Sheets of this shape, bonded into a stack 56 mm long, form the core of a six-pole brushless motor.

- Shell round the core: bore 152.04 mm. A key 3 mm wide reaches inward to 74.2 mm from the axis and sets the core's angle.
- Rotor inside: 88.3 mm across, with a running gap of about 0.85 mm.
- Winding: 18 coil sides, each of 47 turns of 1.4 mm copper wire in a 0.25 mm paper liner, entering from the bore.
- Field: up to 0.95 T at the gap, from poles 32 mm wide; 120 Hz at full speed.
- Winding temperature 125 °C.
- 44,800 sheets a year.

At 44,800 a year a progressive die pays. M400-50A, 0.5 mm thick, is a common grade for 120 Hz, and 112 sheets make the 56 mm.

The bore is 90 mm. Each tooth gathers the flux of a 15.7 mm pitch, so its 8.5 mm width carries 15.7 x 0.95 / 8.5 = 1.75 T. Behind the slots 11 mm of iron remains. It takes half a pole's flux, 0.95 x 16 / 11 = 1.4 T.

Flanks parallel to the teeth keep that width constant, and the slot's round bottom suits the liner. A slot has about 182 mm² for 72 mm² of copper. Its 3 mm mouth lets the wire in.

The notch for the key is 1.8 mm deep and lies behind a tooth, where the iron is deepest. It also lines the sheets up for stacking.

CAD program (CadQuery, mm):

```python
"""Stator lamination."""

import math
import cadquery as cq

GUIDE_PLAY = 0.1  # across the notch for the key
CORE_KEY = (3, 3, 36, 1.8, 1.4)
CORE_D = 152
STATOR_BORE = 90
SHEET_T = 0.5
SLOTS, FIRST_SLOT, TOOTH_W = 18, 10, 8.5
SLOT_MOUTH, SLOT_FROM, SLOT_ROUND_AT = 3, 46.4, 59


def polar(r, angle):
    return r * math.cos(math.radians(angle)), r * math.sin(math.radians(angle))


def tan(angle):
    return math.tan(math.radians(angle))


SLOT_LEAN = 180 / SLOTS
SLOT_ROUND = polar(SLOT_ROUND_AT, SLOT_LEAN)[1] - TOOTH_W / 2


def pear(start, centre, radius):
    """A slot's section along x: flat at start, flanks parallel to the teeth, round about centre."""
    x, y = polar(radius, 90 + SLOT_LEAN)
    half = y - (centre + x - start) * tan(SLOT_LEAN)
    return (
        cq.Workplane("XY")
        .moveTo(centre + x, y)
        .lineTo(start, half)
        .lineTo(start, -half)
        .lineTo(centre + x, -y)
        .threePointArc((centre + radius, 0), (centre + x, y))
        .close()
    )


slot = (
    pear(SLOT_FROM, SLOT_ROUND_AT, SLOT_ROUND)
    .extrude(SHEET_T)
    .moveTo(SLOT_FROM, 0)
    .rect(2 * SLOT_MOUTH, SLOT_MOUTH)
    .extrude(SHEET_T)
)
slots = (
    cq.Workplane("XY")
    .polarArray(0, FIRST_SLOT, 360, SLOTS)
    .eachpoint(lambda loc: slot.val().moved(loc))
)
key_notch = (
    cq.Workplane("XY")
    .moveTo(CORE_D / 2, 0)
    .rect(2 * CORE_KEY[3], CORE_KEY[0] + GUIDE_PLAY)
    .extrude(SHEET_T)
)
lamination = (
    cq.Workplane("XY")
    .circle(CORE_D / 2)
    .circle(STATOR_BORE / 2)
    .extrude(SHEET_T)
    .cut(slots)
    .cut(key_notch)  # its key lines the sheets up, and clocks the core
)

result = lamination
```
